When a cabinet bed is open, its foot section stands on legs, and this one holds each outer corner; 2,000 are needed a year. Heights are from the ground. An 18 mm thick side board stands on edge from 47 mm up. A foot rail, 40 mm wide, butts against the board's inner face with its underside at 240 mm; dowels run 27 mm into the rail's end. The leg ties the two together and ends on a 3 mm felt pad. Someone sitting on the corner puts 1,000 N on it. A drawer front passes 16 mm beyond the rail's outer edge, starting 69 mm from the board. Folded away, the mattress leaves 12 mm beside the board and 7 mm off the rail's underside, and a neighbouring panel has a 14 mm deep rebate for any foot that turns outward under the board.

Only 12 mm is free beside the mattress, which calls for sheet metal. I use 3 mm S235 steel, 70 mm wide, laser-cut, folded twice and powder coated.

The toe turns outward under the board, 12 mm past its inner face, so it fits the rebate. The pad's middle is 7.5 mm from the leg's centre plane: 1,000 × 7.5 / 105 mm³ = 71 MPa, well under the steel's 235 MPa.

At the top a flange runs 68 mm in under the rail. At the full 70 mm width it would pass the drawer front by 1 mm, so its last 48 mm is cut to the rail's 40 mm. Its two screws sit 38 and 58 mm from the board, beyond the dowels. Four more hold the leg to the board. All are countersunk, to keep heads off the mattress. Both bends have a 3 mm inner radius, one thickness.

The part in CadQuery (millimetres):

```python
"""Corner leg. Its toe stands on x = 0 and turns under the side, which lies on z = LEG_T. The corner leg also ties that side to the foot rail. x points down, and the ground is at x = FELT_T."""

import cadquery as cq

SCREW_D = 4
SCREW_CLEAR = 4.5
FRONT_T = 28
FRONT_Y = -255
FACE_Y = FRONT_Y - FRONT_T
HINGE_IN = 3
HINGE_Y, HINGE_Z = FACE_Y + HINGE_IN, 279
FLOOR_T = FRONT_Y - HINGE_Y  # the cabinet's floor; the cabinet's front folds down level with it
DECK_Z = HINGE_Z + FLOOR_T
FOOT_RAIL_W = 40
FOOT_RAIL_D = 64
LEG_W = 70
LEG_T = 3
TOE = 15
FELT_T = 3
LEG_END = FRONT_Y + DECK_Z - FELT_T  # its felt is on the ground when the bed is open
CORNER_LEG_L, FLANGE, FLANGE_HOLES = LEG_END - FRONT_Y - FOOT_RAIL_D, 68, (38, 58)  # the flange lies under the foot rail
FLANGE_NECK = 48  # so far from its end it is no wider than that rail, to pass the drawer front
CORNER_LEG_HOLES = [(x, y) for x in (-62, 12 - (CORNER_LEG_L - 20)) for y in (-22, 22)]
SIDES = (-1, 1)

mid, bend = LEG_T / 2, LEG_T / 2 - CORNER_LEG_L
inner, outer = LEG_T, 2 * LEG_T  # bend radii

# A flat strip, bent inward into the flange and outward into the toe
leg = (
    cq.Workplane("XZ")
    .moveTo(bend - mid, LEG_T - FLANGE)
    .lineTo(bend - mid, LEG_T - outer)
    .tangentArcPoint((outer, outer))
    .lineTo(-LEG_T - inner, LEG_T)
    .tangentArcPoint((inner, inner))
    .lineTo(-LEG_T, TOE)
    .lineTo(0, TOE)
    .lineTo(0, outer)
    .tangentArcPoint((-outer, -outer))
    .lineTo(bend + mid + inner, 0)
    .tangentArcPoint((-inner, -inner))
    .lineTo(bend + mid, LEG_T - FLANGE)
    .close()
    .extrude(LEG_W / 2, both=True)
)

# Through holes for countersunk wood screws, outward into the side
leg = (
    leg.copyWorkplane(cq.Workplane("YX"))
    .pushPoints([(y, x) for x, y in CORNER_LEG_HOLES])
    .cskHole(SCREW_CLEAR, 2 * SCREW_D, 90)
)

# The neck of the flange
leg = leg.cut(
    cq.Workplane("XY", origin=(bend, 0, LEG_T - FLANGE))
    .pushPoints([(0, s * LEG_W / 2) for s in SIDES])
    .box(2 * LEG_T, LEG_W - FOOT_RAIL_W, 2 * FLANGE_NECK)
)

# Screw holes through the flange
leg = (
    leg.copyWorkplane(cq.Workplane("YZ", origin=(bend + mid, 0, 0)))
    .pushPoints([(0, LEG_T - z) for z in FLANGE_HOLES])
    .cskHole(SCREW_CLEAR, 2 * SCREW_D, 90)
)

result = leg
```
